In a steering servo's gear train, this wheel takes the drive from one pinion and passes it to another that is fixed to it.

Requirements:
- Ratio 3.5:1 from a driving pinion of 10 teeth, module 0.4, 20°, shift +0.4, at a centre distance of 9.0 mm.
- It sits permanently on the end of its own pinion. That end has ten teeth of module 0.5 (20°, shift +0.4), ground to Ø5.6 over the tips and 2.2 mm long. The joint must carry the full torque and centre the wheel.
- The pinion runs on a pin with 0.02 mm of play, which the joint must not squeeze away.
- Stall torque 1.4 N m, at rest or nearly so; about 400 rpm unloaded.
- Room: 2.6 mm of height. A neighbouring hub limits the radius to 7.45 mm.
- Packed in grease. 1,500 a year.

The ratio makes it 35 teeth. A shift of -0.4 answers the pinion's +0.4 and keeps the 9.0 mm centre distance; the tips reach a radius of 7.24 mm. At stall the teeth carry 1,400 / 7 = 200 N, so the wheel is case-hardened 16MnCr5, 2.2 mm thick, as long as the pinion's end.

A smooth press fit would carry the torque by friction alone. Instead, the 5 mm bore has ten keyways shaped to the pinion's teeth. Their straight flanks take the torque, at roughly 90 MPa. Their round floors lie on Ø5.58, only 0.02 mm tight on the ground tips, which centres the wheel and still leaves the pin some play.

It is parted from bar, broached, hobbed and hardened. The keyways are kept soft, so that they stay tough when pressed.

The model, in build123d:

```python
"""Third wheel."""

from collections import namedtuple
from math import acos, cos, degrees, radians, sin, tan
from build123d import *

Teeth = namedtuple("Teeth", "module count shift angle backlash")
WHEEL3_TEETH = Teeth(0.4, 35, -0.4, 20, 0.02)
PINION3_TEETH = Teeth(0.5, 10, 0.4, 20, 0.02)
WHEEL3_T = 2.2
PRESS = 0.02
EDGE = 0.1
Pin = namedtuple("Pin", "d length")
CENTRE_PIN = Pin(2.5, 13.8)
Stub = namedtuple("Stub", "teeth d length bore pin edge")  # edge: the chamfer at the pinion's other end
STUB3 = Stub(PINION3_TEETH, 5.6, WHEEL3_T, 5, CENTRE_PIN, EDGE)


def tip_radius(teeth):
    return teeth.module * (teeth.count / 2 + 1 + teeth.shift)


def root_radius(teeth):
    return teeth.module * (teeth.count / 2 - 1.25 + teeth.shift)


def half_tooth(teeth, radius):
    """Half the angle that an involute tooth fills at that radius."""
    pressure, pitch = radians(teeth.angle), teeth.module * teeth.count / 2
    thick = teeth.module * (radians(90) + 2 * teeth.shift * tan(pressure)) - teeth.backlash
    there = acos(min(1, pitch * cos(pressure) / radius))
    return degrees(thick / (2 * pitch) + tan(pressure) - pressure - tan(there) + there)


def polar(radius, angle):
    return radius * cos(radians(angle)), radius * sin(radians(angle))


def tooth_gaps(teeth):
    """All the gaps of a gear whose first tooth points along +x: involute flanks on a round root."""
    root, rim, middle = root_radius(teeth), tip_radius(teeth) + 0.02, 180 / teeth.count
    start = max(root + teeth.module / 4, teeth.module * teeth.count / 2 * cos(radians(teeth.angle)))
    radii = [start + (rim - start) * (k / 4) ** 1.5 for k in range(5)]
    left, right = ([polar(r, middle + side * (middle - half_tooth(teeth, r))) for r in radii] for side in (1, -1))
    with BuildSketch() as gap:
        with BuildLine():
            Spline(*right)
            ThreePointArc(right[-1], polar(rim, middle), left[-1])
            Spline(*left[::-1])
            ThreePointArc(left[0], polar(root, middle), right[0])
        make_face()
    with BuildSketch() as gaps:
        with PolarLocations(0, teeth.count):
            add(gap.sketch)
    return gaps.sketch


def keyway_corners(stub):
    """Foot and head of the keyway for a tooth of the stub, each as radius and half angle."""
    return [(radius, half_tooth(stub.teeth, radius)) for radius in (stub.bore / 2, (stub.d - PRESS) / 2)]


def socket(stub):
    """A wheel's bore with its keyways: straight flanks grip the stub's teeth, and round floors centre it on their ground tips."""
    (inner, foot), (outer, head) = keyway_corners(stub)
    with BuildSketch() as keyway:
        with BuildLine():
            Polyline(polar(outer, head), polar(inner, foot), polar(inner, -foot), polar(outer, -head))
            RadiusArc(polar(outer, head), polar(outer, -head), outer)
        make_face()
    with BuildSketch() as sketch:
        Circle(inner)
        with PolarLocations(0, stub.teeth.count):
            add(keyway.sketch)
    return sketch.sketch


def section(points):
    """Half section (radius, height) of a turned piece, to be revolved about z."""
    with BuildSketch(Plane.XZ) as sketch:
        Polygon(*points, align=None)
    return sketch.sketch


def broken(points):
    """The same section with a chamfer at each corner (radius, height, size) that gives one."""
    out = []
    for before, corner, after in zip(points[-1:] + points, points, points[1:] + points[:1]):
        here = Vector(*corner[:2])
        spots = [here + (Vector(*other[:2]) - here).normalized() * corner[2] for other in (before, after)] if len(corner) > 2 else [here]
        out += [(spot.X, spot.Y) for spot in spots]
    return out


def wheel_section(teeth, bore, width):
    rim = tip_radius(teeth)
    return broken([(bore / 2, 0, EDGE), (rim, 0, EDGE), (rim, width, EDGE), (bore / 2, width, EDGE)])


half_section = wheel_section(WHEEL3_TEETH, STUB3.bore, WHEEL3_T)
teeth = WHEEL3_TEETH
width = WHEEL3_T
stub = STUB3

with BuildPart() as gear:
    revolve(section(half_section), Axis.Z)
    extrude(tooth_gaps(teeth), amount=width, dir=(0, 0, 1), mode=Mode.SUBTRACT)
    if stub:
        extrude(socket(stub), amount=max(z for _, z in half_section), dir=(0, 0, 1), mode=Mode.SUBTRACT)

result = gear.part
```
